- Supports a level stretch of 08B roller chain that lies on its side, and keeps it off the cables below.
- Datum: the tops of two posts, 230 mm apart under the chain's line, each with an M6 thread.
- The chain's lowest plates are 11.8 mm wide, and their undersides run 11.9 mm above the posts. Pin ends, about 4.5 mm across, stand roughly 1.5 mm lower.
- The free stretches are about 450 to 600 mm long.
- The chain slides at 0.6 m/s for about 6 s at a time, in both directions, and weighs 0.7 kg/m.
- No regular greasing; dust is present.
- 600 a year.

The load is only the chain's weight, a few newtons on each track, so sliding without grease decides the material. Acetal does that and mills cleanly, and 600 short bars a year don't call for a mould.

The bar is 300 × 25 × 15 mm and covers half or more of each free stretch. A groove 14 mm wide and 3.3 mm deep guides the plates with 1.1 mm on each side. Its floor is 0.2 mm below them, so a taut chain barely touches. A second groove, 7 mm wide and 5.5 mm deep, gives the pin ends 1.25 mm on each side, so the plates reach their walls first. A 6 mm groove would leave the pin ends 0.75 mm, and they would scrape its walls 0.35 mm before the plates reach theirs.

The longest stretch leaves about 190 mm of chain open at one end of the bar and 105 mm at the other. Over the 190 mm it sags more than 0.2 mm once its pull falls below about 155 N. The plates of a slack chain could then catch on a square edge, in either direction. Both grooves therefore have a 2 mm chamfer on their floor and side edges at both ends, which takes in plates that hang up to 2.2 mm low. The chain sags that far only below about 14 N, and then in the middle of the open 190 mm, not at the bar.

Two holes 230 mm apart are sunk 9 mm, which puts an M6 button head 2.4 mm below the plates' groove. The holes are 8.2 mm wide and take steel sleeves 6 mm long. The screws clamp on these, so creep in the plastic can't loosen them.

The part in build123d (millimetres):

```python
"""Wear track. The chain's lower plates slide in its groove, over the cables."""

from build123d import *

LOW = (Align.CENTER, Align.CENTER, Align.MIN)
HIGH = (Align.CENTER, Align.CENTER, Align.MAX)
WEAR_TRACK, TRACK_GROOVE, TRACK_RELIEF, TRACK_SINK = (300, 25, 15), (14, 3.3), (7, 5.5), (11.5, 9)  # width and depth for the plates, the pins' ends and a screw's head
TRACK_LEAD = 2  # chamfer at both ends of the grooves
SLEEVE_HOLE = 8.2
POST_HOLES = [(-115, 0), (115, 0)]

with BuildPart() as track:
    Box(*WEAR_TRACK, align=LOW)
    with Locations((0, 0, WEAR_TRACK[2])):
        for groove in (TRACK_GROOVE, TRACK_RELIEF):
            Box(WEAR_TRACK[0], *groove, align=HIGH, mode=Mode.SUBTRACT)
        with Locations(*POST_HOLES):
            CounterBoreHole(SLEEVE_HOLE / 2, TRACK_SINK[0] / 2, TRACK_SINK[1])
    mouths = track.edges().filter_by(lambda e: abs(e.center().Y) < TRACK_GROOVE[0] / 2 + 0.01 and e.center().Z > 0.01).group_by(Axis.X)
    chamfer(mouths[0] + mouths[-1], TRACK_LEAD)  # a slack chain slides in from either end

result = track.part
```
